We need the left half of the frame under the tail of an air-powered toy car, 60,000 a year. Datum: rear axle on the car's centre plane; x to the tail along the deck, z square to it, y left, in mm.

- Right half: meets it at y = 0. Its 4.5 spigots end at y = 2.6, at (x, z) = (-33.6, 5.4), (19.4, 18.6) and (27.9, 1.7). Each carries a 3 thick lug and takes a 2.2 × 6.5 tapping screw from the left.
- Axle: 7 mm bush, y = 21.6 to 27, 25 N.
- Axle gear: 42.6 across, outer face at y = 21. It reaches below the frame.
- Crank at (7.4, 28.3): its gear has a 4.25 blind bore, open at y = 21 and 14.4 deep, and brings 10 N at the inner end.
- Body shell: screw at (-31.3, 21.6), seat at y = 29.2.
- The pump pushes on the frame's front end with 105 N, shared with the right half.
- The rear wheel begins at y = 34.
- Tank: its floor, at z = 12.1, rests on the frame at x = -30.6 to -24.6.
- Side filler: 3 mm peg at (-19.1, 22.6), 2.8 long, seat at y = 30.2.
- Deck: underside at z = 34.2. Its catch, 3 wide at x = 0.9 and reaching down to z = 25.1, must pass through the wall as this half goes on.
- Rear cowl: its floor rests on the frame at z = 24.2.
- Tail plug: a split 4 mm shank on the centre plane. Its axis passes (34.4, 16.2) and rises 24° toward the tail; the prongs catch 6.5 mm in from that point.
- Pump outlet and air tube: they pass the foot of the front wall and run through the belly back to x = -17, and reach out to y = 5.9.

Every bearing, spigot and screw runs along y, so I draw the part along y. An injection mould of two plates then makes it without slides. ABS with 1.6 mm walls is enough for these loads, except below the crank.

The crank turns on a stub, 4 mm at its root and reaching in to y = 7. With 10 N at the tip it sees 10 × 14.2 / 6.3 = 23 MPa, about half of what ABS bears. The wall that carries it is only 8.7 mm wide between the slot for the deck's catch and the rear edge. At 1.6 mm thick it would see 10 × 17 / 3.7 = 46 MPa, about all that ABS bears. So this wall grows inward to 2.5 mm, from the crank down to z = 15, which brings it to 10 × 16.5 / 9 = 18 MPa. The axle's bore is 7.25 mm and widens slightly both ways from its middle, so that each mould half can leave it.

A round notch through the belly lets the gear pass with 0.77 mm to spare at its outer flange. Three bosses take the spigot ends in sockets 1 mm deep, which line the halves up. The screw heads sit in 4.7 mm wells on 1.4 mm of plastic. A rib behind the front wall takes the pump's push.

CAD program (CadQuery, mm):

```python
"""Left chassis.

X runs along the deck to the tail, Y square to it (the brief's z) and Z to the left (the brief's y).
The origin is on the floor under the front axle, so the rear axle is at X = 110.6, Y = 5.4.
"""

import math
import cadquery as cq

TILT = 10
WALL = 1.6
GRIP = 0.05  # interference of a pressed peg
SLIP = 0.14  # play of a peg that only locates
PLAY = 0.25  # running clearance of a moulded bearing, on the diameter
DRAFT = 0.6  # on core pins, ribs and bores
LAND = 2.8  # length of a straight, gripping seat
LEAD = 0.3  # lead-in chamfer of a peg or a socket


def on_deck(x, z):
    """The deck coordinates (u, w) of a place given level with the floor."""
    c, s = math.cos(math.radians(TILT)), math.sin(math.radians(TILT))
    return x * c + z * s, z * c - x * s


def rise(run, angle):
    return run * math.tan(math.radians(angle))


WHEELBASE = 108
FOAM = 2
REAR_RIM = 22.5
REAR_HEIGHT = REAR_RIM + FOAM
REAR_AXLE = on_deck(WHEELBASE, REAR_HEIGHT)
SHANK = 4
PRONG = 8.2
BUSH_D = 7
SCREW_PILOT, SCREW_CLEAR, SCREW_WELL, SCREW_FLOOR = 1.7, 2.5, 4.7, 1.4
FORK_LOW = 31.3
FLANK_SCREW = (79.3, 27)
FLANK_SEAT = 30.4
PEG = 3
TANK_FLOOR = 17.5
CYLINDER_U = 118
MODULE = 0.9
PINION_TEETH = 20
GEAR_TEETH = 45
CENTRES = MODULE * (PINION_TEETH + GEAR_TEETH) / 2
GEAR_ROOM = 1.3  # round the axle gear's tips, in the chassis's notch and at the tank's corner
CRANK = (CYLINDER_U, REAR_AXLE[1] + math.sqrt(CENTRES**2 - (CYLINDER_U - REAR_AXLE[0]) ** 2))
HUB_OUT = 21
STUB, STUB_END = 4, 7  # the crank turns on a stub of the left chassis
CRANK_WALL = 2.5  # thickness of the narrow wall that carries the stub
CHASSIS_Y, CHASSIS_TAIL, BEARING_OUT = 24.8, 139.9, 26.8
PUMP_SCREW, DECK_SCREW, TAIL_SCREW = (74, 24), (130, 24), (135.2, 31)  # the second on the deck plane
LUG, LUG_HOLE, PILOT = 3, 4.6, 1
FILLER_PEG = (91.5, 28)
FILLER_Y = 31.7
FILLER_UNDER = 30.2
DECK_UNDER = 39.6
COWL_FLOOR = 31.2
COWL_HEM_Z = 20.6
COWL_CATCH = (111.5, 27.6)
PLUG_AT = (145, 21.6)
PLUG_ANGLE = 24
PLUG_SEAT = 1.7
BARREL_END = 65.2
PLUG = cq.Location(
    cq.Plane(
        origin=(*PLUG_AT, 0),
        xDir=(0, 0, -1),
        normal=(math.cos(math.radians(PLUG_ANGLE)), math.sin(math.radians(PLUG_ANGLE)), 0),
    )
)  # Z points out of the cowl's seat


def outline(corners, z=0.0, inset=0.0):
    """A closed wire at height z through corners (x, y) or (x, y, radius), moved inward by inset."""
    spots = [cq.Vector(c[0], c[1], z) for c in corners]
    turn = math.copysign(1, sum(a.cross(b).z for a, b in zip(spots, spots[1:] + spots[:1])))
    bends = []
    for k, spot in enumerate(spots):
        before, after = (spot - spots[k - 1]).normalized(), (spots[(k + 1) % len(spots)] - spot).normalized()
        spot = spot + cq.Vector(0, 0, turn).cross(before + after) * (inset / (1 + before.dot(after)))
        if len(corners[k]) == 2:
            bends.append([spot])
            continue
        radius = max(corners[k][2] - inset * math.copysign(1, turn * before.cross(after).z), 0.2)
        half = math.acos(before.dot(after)) / 2
        middle = spot + (after - before).normalized() * (radius * (1 / math.cos(half) - 1))
        reach = radius * math.tan(half)
        bends.append([spot - before * reach, middle, spot + after * reach])
    edges = []
    for bend, following in zip(bends, bends[1:] + bends[:1]):
        if len(bend) == 3:
            edges.append(cq.Edge.makeThreePointArc(*bend))
        edges.append(cq.Edge.makeLine(bend[-1], following[0]))
    return cq.Wire.assembleEdges(edges)


def prism(corners, z0, z1, draft=1.0, inset=0.0):
    """The outline raised from z0 to z1, narrowing by the draft."""
    if not draft:
        return cq.Solid.extrudeLinear(outline(corners, z0, inset), [], cq.Vector(0, 0, z1 - z0))
    return cq.Solid.makeLoft([outline(corners, z0, inset), outline(corners, z1, inset + rise(abs(z1 - z0), draft))], True)


def oblong(x0, x1, y0, y1):
    return [(x0, y0), (x1, y0), (x1, y1), (x0, y1)]


def level(shape):
    """A piece drawn level with the floor, turned into the deck's frame."""
    return shape.rotate(cq.Vector(0, 0, 0), cq.Vector(0, 0, 1), -TILT)


def post(at, d, z0, z1, draft=1.0):
    """A round boss or core pin, d across at z0 and narrowing toward z1."""
    base, way, length = cq.Vector(at[0], at[1], z0), cq.Vector(0, 0, math.copysign(1, z1 - z0)), abs(z1 - z0)
    if not draft:
        return cq.Solid.makeCylinder(d / 2, length, base, way)
    return cq.Solid.makeCone(d / 2, d / 2 - rise(length, draft), length, base, way)


def peg(at, d, z0, z1, draft=0.0):
    """A post with a lead-in on its tip."""
    tip, neck = d / 2 - rise(abs(z1 - z0), draft), z1 - math.copysign(LEAD, z1 - z0)
    return turned((0, z0), (d / 2, z0), (tip, neck), (tip - LEAD, z1), (0, z1)).translate((at[0], at[1], 0))


def socket(at, d, z0, z1, draft=0.0):
    """A hole with a lead-in at its mouth, which lies at z0."""
    end, lead = d / 2 - rise(abs(z1 - z0), draft), math.copysign(LEAD, z1 - z0)
    profile = (0, z0 - lead), (d / 2 + 2 * LEAD, z0 - lead), (d / 2, z0 + lead), (end, z1), (0, z1)
    return turned(*profile).translate((at[0], at[1], 0))


def turned(*points):
    """A round piece, revolved about Z: points are (radius, z)."""
    return cq.Workplane("XZ").polyline(points).close().revolve(360, (0, 0, 0), (0, 1, 0))


CHASSIS_SHELF = COWL_FLOOR - WALL - 0.1
CHASSIS_BELLY = [(*on_deck(BARREL_END + 0.1, 17.2), 5), on_deck(86, 15.4), (*on_deck(WHEELBASE + 1, 12), 20), on_deck(130, COWL_HEM_Z),
                 on_deck(CHASSIS_TAIL, COWL_HEM_Z),
                 on_deck(CHASSIS_TAIL, 36), (142.3, 18), (136.3, CHASSIS_SHELF)]
CHASSIS_FACET = cq.Plane(origin=(76, 20, CHASSIS_Y), xDir=(1, 0, 0.36), normal=(-0.36, -0.3, 1))
CHASSIS_SCREWS = (on_deck(*PUMP_SCREW), DECK_SCREW, on_deck(*TAIL_SCREW))
CHASSIS_SEAT, CHASSIS_PORT = LUG / 2 + 0.1, 6.2
CHASSIS_HEAD = CHASSIS_SEAT + PILOT + SCREW_FLOOR


def beyond_facet(depth=0.0):
    """All that lies outside the facet, moved inward by depth."""
    return cq.Workplane(CHASSIS_FACET).workplane(offset=-depth).rect(400, 400).extrude(200)


def chassis_room(wall):
    """The inside of a chassis half, which is open at the top."""
    room = prism([on_deck(BARREL_END + 0.1, 70), *CHASSIS_BELLY, (115, 65)], -1, CHASSIS_Y - wall, 1, wall)
    return cq.Workplane(obj=room).cut(beyond_facet(wall))


def chassis_notches():
    """Ways through the chassis wall for the pump's outlet and the tube, for the bumper's lug, and for the axle gear."""
    x, z = TAIL_SCREW
    return [
        prism(oblong(40, 96, -10, 30), -1, CHASSIS_PORT),
        level(prism(oblong(x, CHASSIS_TAIL + 1, z - 4.2, z + 4.2), -1, CHASSIS_SEAT, 0)),
        post(REAR_AXLE, MODULE * (GEAR_TEETH + 2) + 2 * GEAR_ROOM, -1, HUB_OUT + 0.3),
    ]


def chassis_wells():
    """The wells that open to the outside: place, diameter at the bottom, and height of the bottom."""
    return [(CRANK, 3.4, HUB_OUT + 1.6), *((at, SCREW_WELL, CHASSIS_HEAD) for at in CHASSIS_SCREWS)]


inner, top = CHASSIS_Y - WALL, DECK_UNDER + rise(CHASSIS_Y - WALL, 1)
slot = [(COWL_CATCH[0] + way * 1.6, w) for way, w in ((1, top), (1, COWL_FLOOR - 0.7), (-1, COWL_FLOOR - 0.7), (-1, top))]  # passes the deck's catch
side_view = [on_deck(BARREL_END + 0.1, 28.6), *CHASSIS_BELLY, (122.6, CHASSIS_SHELF), (122.6, top), *slot, (100, top), (97, FORK_LOW), (76, FORK_LOW),
             (75, TANK_FLOOR - 0.3)]

tail_rib = oblong(TAIL_SCREW[0], CHASSIS_TAIL - 0.7, TAIL_SCREW[1] - 3.3, TAIL_SCREW[1] + 3.3)
brace = oblong(BARREL_END + 1, PUMP_SCREW[0] + 11, PUMP_SCREW[1] - 0.7, PUMP_SCREW[1] + 0.7)  # takes the pump's push
posts = cq.Workplane(obj=level(prism(tail_rib, CHASSIS_Y - 0.5, CHASSIS_SEAT, DRAFT)))
posts = posts.union(level(prism(brace, CHASSIS_Y - 0.5, CHASSIS_PORT + 0.2, DRAFT)))
for at in CHASSIS_SCREWS:
    posts = posts.union(post(at, 7.7, CHASSIS_Y - 0.5, CHASSIS_SEAT, 0.6))
posts = posts.cut(beyond_facet(0.5))

half = cq.Workplane(obj=prism(side_view, 0, CHASSIS_Y)).cut(beyond_facet())
# the room leaves the wall thicker below the crank
under_crank = prism(oblong(COWL_CATCH[0] + 1.6, 122.6, REAR_AXLE[1] + 15, CRANK[1] + 1), inner + 0.5, CHASSIS_Y - CRANK_WALL, DRAFT)
half = half.cut(chassis_room(WALL).cut(under_crank))
for notch in chassis_notches():
    half = half.cut(notch)
half = half.union(posts)
half = half.union(prism(oblong(80, 86, TANK_FLOOR - 1.5, TANK_FLOOR - 0.05), inner + 0.5, 12, DRAFT))  # carries the tank

# the axle's bearing, and the crank's
half = (
    half.union(post(REAR_AXLE, BUSH_D + 3.6, inner + 0.5, HUB_OUT + 0.6))
    .union(post(REAR_AXLE, BUSH_D + 3.6, inner + 0.5, BEARING_OUT))
    .cut(post(REAR_AXLE, BUSH_D + PLAY, inner + 0.1, 20, -DRAFT - 0.2))
    .cut(post(REAR_AXLE, BUSH_D + PLAY, inner + 0.1, 30, -DRAFT - 0.2))
    .union(post(CRANK, STUB + 3, inner + 0.5, HUB_OUT + 0.2))
    .union(peg(CRANK, STUB, HUB_OUT + 0.2, STUB_END, DRAFT))
)
for at in CHASSIS_SCREWS:
    half = half.cut(socket(at, LUG_HOLE, CHASSIS_SEAT, CHASSIS_SEAT + PILOT))

# seats for the shell, the filler, the cowl and the tail plug
plug_block = (
    prism(oblong(PLUG_SEAT - PRONG - 0.15, -4.9, -4, 4), inner + 0.5, 0, DRAFT)
    .rotate(cq.Vector(0, 0, 0), cq.Vector(0, 0, 1), PLUG_ANGLE)
    .translate(cq.Vector(*PLUG_AT, 0))
)
plug_collar = cq.Workplane(obj=post((0, 0), SHANK + 3.4, -5.4, -1.9, 0).moved(PLUG)).intersect(prism(oblong(120, 160, 0, 40), 0, 10, 0))
half = (
    half.union(post(FLANK_SCREW, 5.2, inner + 0.5, FLANK_SEAT - 1.2))
    .cut(post(FLANK_SCREW, SCREW_PILOT + 0.1, FLANK_SEAT, inner - 1, DRAFT))
    .union(post(FILLER_PEG, PEG + 2.6, inner + 0.5, FILLER_UNDER))
    .cut(socket(FILLER_PEG, PEG - GRIP, FILLER_UNDER, FILLER_UNDER - LAND - 0.1))
    .cut(post(FILLER_PEG, PEG - 0.2, FILLER_Y, inner - 1))
    .union(prism(oblong(118, 128, CHASSIS_SHELF - 1.4, CHASSIS_SHELF + 0.1), inner + 0.1, CHASSIS_Y + 3, DRAFT))
    .union(plug_block)
    .union(plug_collar)
    .cut(post((0, 0), SHANK + SLIP, PLUG_SEAT - PRONG - 0.2, 0, -DRAFT).moved(PLUG))
)
for at, d, bottom in chassis_wells():
    half = half.cut(post(at, d, bottom, CHASSIS_Y + 1, -0.55))
for at in CHASSIS_SCREWS:
    half = half.cut(post(at, SCREW_CLEAR, -3, 6))

result = half
```
